- Job: in a wind-rolled rover, carry the instrument box and the lower edge of the sail between two end hubs.
- Datum: the hub axis is X, with X = 0 midway; Z is up and Y is the way it rolls.
- Hubs: sockets of 8.2 mm bore, 28 mm deep. The part's ends sit at X = ±600, Z = -15, and enter rising outward at 70° to the horizontal. A 3 mm pin crosses each along Y, 8 mm from the end.
- Box: hangs from two clamps with 8 mm round seats, each 24 mm long, centred at X = ±175, Z = -194.
- Sail: laced along the whole part, above it; the larger the area enclosed, the better.
- Loads: box of 1.5 kg, and 20 N of wind along Y at the middle.
- Outdoors in sand, sun and salt fog. Every gram slows the rover's start.
- Five a year.

The sockets and clamps ask for something 8 mm round, and the load wants it light, so I take 7075 tent-pole tube with a 1 mm wall. Wind gives 20 × 1,200 / 4 = 6,000 N mm at the middle. The box adds 7.4 × 425 = 3,100 N mm in the other plane. Together they make 196 MPa in a section of 34.4 mm³, well under half of yield.

The middle is straight for 190 mm each way, because the outer clamp edges reach 187 mm. From there the tube rises gently, 20° at 900 mm radius, which keeps the sail wide. A 50° bend at 150 mm then turns it to the socket's 70°. That is almost nineteen tube diameters, so the wall does not kink. A straight leg of 37 mm fills the 28 mm socket.

The tube is rolled tighter than drawn, to allow for springback, then drilled through at 3 mm for the pins. The ends have a 0.3 mm chamfer to enter the sockets.

Bare 7075 pits in salt fog, which a 1 mm wall can't afford. So the tube is anodised, 15 µm thick, and sealed, after bending and drilling: an earlier coat would crack in the 150 mm bends and be missing in the pin holes. The coat adds less than 0.02 mm to the diameter, so the ends still enter the 8.2 mm sockets. It hardly reaches down a 6 mm bore 1.3 m long, and fog gets in at the ends and pin holes. So the bore is then flushed with cavity wax and drained; a film of 0.05 mm weighs about 1 g.

CAD program (FreeCAD, mm):

```python
"""Lower bow."""

import FreeCAD as App
import Part
from FreeCAD import Vector

PIN_D = 3
PIN_FROM_END = 8
TUBE, TUBE_WALL, TUBE_EDGE = 8, 1, 0.3  # anodised and sealed after bending and drilling, then waxed inside
LOWER_BOW = (-194, 190, [(900, 20), (150, 50)], 37)


def disc(radius, centre, normal):
    """A round face."""
    return Part.Face(Part.Wire(Part.makeCircle(radius, centre, normal)))


height, flat, bends, leg = LOWER_BOW
point, way = Vector(flat, 0, height), Vector(1, 0, 0)
axis = Vector(0, -1, 0)  # a bend about it turns the tube upwards

section = disc(TUBE / 2, point, way).cut(disc(TUBE / 2 - TUBE_WALL, point, way)).Faces[0]
middle = section.extrude(way * (-2 * flat))

# The right half, from the flat to the end
half = []
for radius, angle in bends:
    centre = point + App.Rotation(axis, 90).multVec(way) * radius
    half.append(section.revolve(centre, axis, angle))
    section = section.rotated(centre, axis, angle)
    turn = App.Rotation(axis, angle)
    point, way = centre + turn.multVec(point - centre), turn.multVec(way)
half.append(section.extrude(way * leg))
end = point + way * leg

other_half = [part.mirror(Vector(0, 0, 0), Vector(1, 0, 0)) for part in half]
tube = middle.multiFuse(half + other_half).removeSplitter().Solids[0]

# The outer edges of both ends
rims = [
    e
    for e in tube.Edges
    if isinstance(e.Curve, Part.Circle)
    and abs(e.Curve.Radius - TUBE / 2) < 1e-4
    and abs(abs(e.Curve.Center.x) - end.x) < 1e-3
    and abs(e.Curve.Center.z - end.z) < 1e-3
]
tube = tube.makeChamfer(TUBE_EDGE, rims)

pin = end - way * PIN_FROM_END
for x in (-pin.x, pin.x):
    tube = tube.cut(Part.makeCylinder(PIN_D / 2, 2 * TUBE, Vector(x, -TUBE, pin.z), Vector(0, 1, 0)))

result = tube
Part.show(result)
```
